This plate is the moving face of a pneumatic slide. Tools bolt to its front; two guide shafts and a coupler fix to its back. Coordinates are (across, along) from its centre, in mm.

- Shafts: 9.525 mm, at (0, ±25.4), ends tapped #10-32 for 5/8 in screws. They must be able to settle to their bearings' pitch before tightening.
- Coupler: #6-32 threads at (7.1, -7.1) and (-7.1, 7.1), 5/8 in screws.
- Tool threads #10-32 at (±7.95, ±30.15), (7.95, ±22.2) and (-1.6, ±15.9); 1/8 in dowels at (-7.95, ±17.45).
- The four corner holes must also pass #6-32 x 1/2 in screws from behind into another slide, whose full thread is 4.8 mm deep.
- No screw may stand out at either face. The back strikes two 19 mm bumpers round the shafts.
- Side load 110 N; moment 2.8 N m.
- Room 85 x 30 mm. 1,500 a year.

Light and stiff, with many threads: the plate is 6061-T6, milled from bar in two set-ups and hard anodised. It measures 71.4 x 24.1 x 12.7 mm, enough to hold the hole pattern.

Each shaft sits in a 9.6 mm seat, 1.5 mm deep. The small play lets it find its bearing's line before the screw is tightened. Counterbores 5.2 mm deep sink the #10 heads, and 3.8 mm ones the coupler's #6 heads, so the tool face stays flat.

The tool holes do two jobs. They are threaded #10-32 right through, which is wide enough to pass a #6 screw. From behind they are counterbored 3.5 mm, the height of a #6 head. A 1/2 in screw then lies flush and stands out 12.7 - (12.7 - 3.5) = 3.5 mm, within the other slide's 4.8 mm of full thread, with 1.3 mm to spare.

The model, in CadQuery:

```python
"""Tool plate. The tool face at z = 0, the inner face above it."""

import math
import cadquery as cq

UNC_6 = dict(d=3.505, pitch=0.794, drill=2.7)  # No. 6-32
UNF_10 = dict(d=4.826, pitch=0.794, drill=4.05)  # No. 10-32
POINT_ANGLE = 140  # of the drills
EDGE = 0.3  # edge break
SCREW_6 = dict(thread=UNC_6, head_d=5.74, head_h=3.5, key=2.78, clear=3.8, cbore=5.95)
SCREW_10 = dict(thread=UNF_10, head_d=7.92, head_h=4.83, key=3.97, clear=5.1, cbore=8.7)
SHAFT_PITCH = 50.8
MOUNT_PITCH = 31.75
DOWEL_D, DOWEL_DEPTH, DOWEL_PITCH, DOWEL_OFFSET = 3.18, 6.35, 34.9, 6.35  # for 1/8 in dowels
DOWEL_DRILL, DOWEL_DRILL_DEPTH = 3, 7
PATTERN_L, PATTERN_W = 60.3, 15.9  # on the body's sides and the tool plate, so that two slides bolt together
PLATE_L, PLATE_W, PLATE_T = 71.4, 24.1, 12.7
SHAFT_SEAT_D, SHAFT_SEAT_DEPTH = 9.6, 1.5  # the play lets the shafts settle to the bushings' pitch
CBORE_6_DEPTH, CBORE_10_DEPTH = 3.8, 5.2
TOOL_CBORE_DEPTH = SCREW_6["head_h"]  # a #6-32 x 1/2 in screw lies flush, and ends within the full thread of a second slide's side
MOUNT_ROW = DOWEL_OFFSET - PATTERN_W / 2  # the pair that takes a second slide's mounting holes
INNER_PITCH = 44.45  # a second pair in the front row
COUPLER_SCREW_OFFSET = 7.1
SHAFT_PLACES = [(0, side * SHAFT_PITCH / 2) for side in (1, -1)]
COUPLER_SCREWS = [(side * COUPLER_SCREW_OFFSET, -side * COUPLER_SCREW_OFFSET) for side in (1, -1)]
PLATE_DOWELS = [(MOUNT_ROW - DOWEL_OFFSET, side * DOWEL_PITCH / 2) for side in (1, -1)]
TOOL_ROWS = [(PATTERN_W / 2, PATTERN_L), (PATTERN_W / 2, INNER_PITCH), (MOUNT_ROW, MOUNT_PITCH), (-PATTERN_W / 2, PATTERN_L)]
TOOL_HOLES = [(row, side * pitch / 2) for side in (1, -1) for row, pitch in TOOL_ROWS]


def point_length(d):
    """Length of a drill's point."""
    return d / 2 / math.tan(math.radians(POINT_ANGLE / 2))


def blind_hole(d, depth, drill, drill_depth):
    """A tapped or reamed hole up from z = 0, with the drilled end above it."""
    return (
        cq.Workplane("XZ")
        .polyline([
            (0, 0),
            (d / 2, 0),
            (d / 2, depth),
            (drill / 2, depth),
            (drill / 2, drill_depth),
            (0, drill_depth + point_length(drill)),
        ])
        .close()
        .revolve(360, (0, 0, 0), (0, 1, 0))
    )


plate = (
    cq.Workplane("XY")
    .box(PLATE_W, PLATE_L, PLATE_T, centered=(True, True, False))
    .edges("|Z")
    .chamfer(EDGE)
    .faces("<Z or >Z")
    .edges()
    .chamfer(EDGE)
)

# tool holes: #10-32 through, counterbored from behind for #6 screws
plate = (
    plate.faces(">Z")
    .workplane(origin=(0, 0, 0))
    .pushPoints(TOOL_HOLES)
    .cboreHole(UNF_10["d"], SCREW_6["cbore"], TOOL_CBORE_DEPTH)
    .pushPoints(SHAFT_PLACES)
    .circle(SHAFT_SEAT_D / 2)
    .cutBlind(-SHAFT_SEAT_DEPTH)
    .faces(">Z")
    .edges(cq.selectors.RadiusNthSelector(-1))
    .chamfer(EDGE)
)

# screws and dowels that go in from the tool face
plate = (
    plate.copyWorkplane(cq.Workplane("XY"))
    .pushPoints(SHAFT_PLACES)
    .circle(SCREW_10["clear"] / 2)
    .cutBlind(PLATE_T)
    .pushPoints(SHAFT_PLACES)
    .circle(SCREW_10["cbore"] / 2)
    .cutBlind(CBORE_10_DEPTH)
    .pushPoints(COUPLER_SCREWS)
    .circle(SCREW_6["clear"] / 2)
    .cutBlind(PLATE_T)
    .pushPoints(COUPLER_SCREWS)
    .circle(SCREW_6["cbore"] / 2)
    .cutBlind(CBORE_6_DEPTH)
)
dowel = blind_hole(DOWEL_D, DOWEL_DEPTH, DOWEL_DRILL, DOWEL_DRILL_DEPTH)
for x, y in PLATE_DOWELS:
    plate = plate.cut(dowel.translate((x, y, 0)))

result = plate
```
